Job: pass the load of a robot's side handle into its mast, close to where the handle leaves the body.

Interfaces, from the middle of the handle's stud:
- The stud is a 16 mm square aluminium bar that runs straight through this part. It must slide along its own axis at assembly and be steadied in the other two directions.
- Two upright aluminium tubes, 20 mm square, stand with their axes 80 mm to the front and 80 mm to the back. This part lies on their outer faces.
- On the inner side an aluminium bar, 40 mm tall and 6.35 mm thick, ends against this part. Its near face is 8 mm behind the stud's axis.

Load: up to 500 N up or down from the stud, when someone leans on the handle.

Quantity: 60 a year. Hidden inside a dry plastic shell.

The stud levers against this part, so what counts is a firm edge near the load. A flat 6061-T6 plate across both tubes does it, welded to them and to the inner bar.

It is 170 mm long. That covers 15 mm of each tube's face and leaves a 5 mm step along the outer edge for a fillet weld. The height is 60 mm, so 21.5 mm of metal stays above and below the window. With 500 N in the middle of a 160 mm span, the moment is 20,000 N mm and the stress at the window about 5 MPa.

The thickness of 6.35 mm is set by contact rather than bending: 500 N on 16 x 6.35 mm is 5 MPa, too little to dent the stud.

The window is 17 mm square, half a millimetre clear on each side, so the stud slides in by hand but can't tilt far. One laser cut makes the whole piece.

The part in OpenSCAD (millimetres):

```openscad
// Handle plate.

$fn = 96;

FOOT_PLATE = 6.35;
STUD = 16;
STUD_PLAY = 1;
HANDLE_PLATE = [170, 60];

eps = 0.01;

module rounded(size, radius) {
    offset(r = radius)
        square([size[0] - 2 * radius, size[1] - 2 * radius], center = true);
}

difference() {
    linear_extrude(height = FOOT_PLATE)
        rounded(HANDLE_PLATE, 4);

    translate([0, 0, -eps])
        linear_extrude(height = FOOT_PLATE + 2 * eps)
            square(STUD + STUD_PLAY, center = true);
}
```
